Under a 25 mm wide motor body, a plug, loose cores and an earth screw need a lid that also grips both leads. Datum: the body's flat underside, x from its middle, stations from the mounting face. What it must hide stands up to 4.3 mm off the face, between x −7.5 and 10.3, from station 31 to 52.6. The cap behind starts at 54. Two rubber grommets at x ±4 lead forward from station 31. Their blocks are 5.2 wide, 5.0 high and 6 long, to be squeezed by 0.4 mm each way; their flanges, 5 mm high, stay inside. M1.6 threads are at x ±9.4, station 27.5. Nothing may stand more than 10 mm off the face. Handled in service, dry surroundings, 1,500 a year.

At 1,500 a year I mill it from flat aluminium bar, which needs no tool of its own and allows 1 mm walls.

It is 22.8 mm wide, runs from station 25 to 53.8 and is 6 mm high. Inside it is 5 mm deep, enough for the grommets' flanges and the cores. The box sits off centre, with its inside from x −8.3 to 10.4, because the earth screw lies far to one side. That leaves 0.1 mm at the earth terminal, so the terminal has to be fitted square. The lid can shift by as much on its screws, so it has to be pushed toward +x while they are tightened.

In front, a solid nose 15 mm wide has two grooves, 4.8 mm wide and 4.6 mm deep, that squeeze the blocks. Chamfers at their mouths lead the rubber in. The screws pass a flange 1.4 mm thick on both sides of the nose, right beside the grommets, where the lid is pushed up. The rear end has no screw.

CAD program (FreeCAD, mm):

```python
"""Lead cover. Shuts in the cores of both leads and clamps the grommets on the housing."""

import FreeCAD as App
import Part
from FreeCAD import Vector
import math

FRAME_R = 1
EDGE = 0.3  # edge break and lead-in
SMALL_CLEAR_D = 1.8
CUTTER_R = 1.6  # inside corners
COVER_W, COVER_ATS, COVER_H, COVER_FLANGE_T, COVER_WALL = 22.8, (25, 53.8), 6, 1.4, 1
COVER_LEFT, NOSE_W, NOSE_L = -9.3, 15, 5  # the box's -x side, and the nose that clamps the grommets
COVER_SCREWS = [(x, COVER_ATS[0] + NOSE_L / 2) for x in (-9.4, 9.4)]  # x, station
SEAT_X, SEAT_W, SEAT_DEPTH, SEAT_L = 4, 4.8, 4.6, NOSE_L + COVER_WALL  # the power lead's seat lies at +x, the encoder lead's at -x
GROMMET_AT = COVER_ATS[0] + SEAT_L


def end_edges(part, z):
    """The edges of a part that lie at height z."""
    return [e for e in part.Edges if all(abs(v.Z - z) < 1e-4 for v in e.Vertexes)]


def rounded_outline(corners):
    """A face from (x, y, radius) corners."""
    points = [Vector(x, y, 0) for x, y, r in corners]
    arcs = []
    for i, (x, y, r) in enumerate(corners):
        p = points[i]
        back = (points[i - 1] - p).normalize()
        ahead = (points[(i + 1) % len(points)] - p).normalize()
        half = back.getAngle(ahead) / 2
        inward = (back + ahead).normalize()
        reach = r / math.tan(half)
        arcs.append((p + back * reach, p + inward * (r / math.sin(half) - r), p + ahead * reach))
    edges = []
    for i, (start, middle, end) in enumerate(arcs):
        edges.append(Part.Arc(start, middle, end).toShape())
        edges.append(Part.LineSegment(end, arcs[(i + 1) % len(arcs)][0]).toShape())
    return Part.Face(Part.Wire(edges))


def rounded_rectangle(x0, y0, x1, y1, r):
    """A face between two opposite corners, with all corners rounded."""
    return rounded_outline([(x0, y0, r), (x1, y0, r), (x1, y1, r), (x0, y1, r)])


COVER_ROOM = (COVER_LEFT + COVER_WALL, GROMMET_AT, COVER_W / 2 - COVER_WALL, COVER_ATS[1] - COVER_WALL)


def hood_corners():
    """The raised part of the lead cover, as (x, station), counter-clockwise: the nose, and the box behind it."""
    (front, rear), right, nose = COVER_ATS, COVER_W / 2, NOSE_W / 2
    step, r = front + NOSE_L, CUTTER_R + COVER_WALL
    return [(nose, front, FRAME_R / 2), (nose, step, CUTTER_R), (right, step, FRAME_R), (right, rear, r), (COVER_LEFT, rear, r), (COVER_LEFT, GROMMET_AT, FRAME_R),
            (-nose, GROMMET_AT + COVER_LEFT + nose, CUTTER_R), (-nose, front, FRAME_R / 2)]


(front, rear), (x0, y0, x1, y1) = COVER_ATS, COVER_ROOM
cover = rounded_outline(hood_corners()).extrude(Vector(0, 0, COVER_H))
cover = cover.makeChamfer(EDGE, end_edges(cover, COVER_H))

flange = rounded_rectangle(-COVER_W / 2, front, COVER_W / 2, rear, FRAME_R).extrude(Vector(0, 0, COVER_FLANGE_T))
cover = cover.fuse(flange).removeSplitter()

room = rounded_rectangle(x0, y0, x1, y1, CUTTER_R).extrude(Vector(0, 0, COVER_H - COVER_WALL))
cover = cover.cut(room)

for x in (-SEAT_X, SEAT_X):
    w = SEAT_W / 2
    profile = [(x - w - EDGE, 0), (x + w + EDGE, 0), (x + w, EDGE), (x + w, SEAT_DEPTH), (x - w, SEAT_DEPTH), (x - w, EDGE), (x - w - EDGE, 0)]
    seat = Part.Face(Part.makePolygon([Vector(px, GROMMET_AT, pz) for px, pz in profile]))
    cover = cover.cut(seat.extrude(Vector(0, -SEAT_L, 0)))

for x, y in COVER_SCREWS:
    cover = cover.cut(Part.makeCylinder(SMALL_CLEAR_D / 2, COVER_H, Vector(x, y, 0)))

result = cover.removeSplitter()
Part.show(result)
```
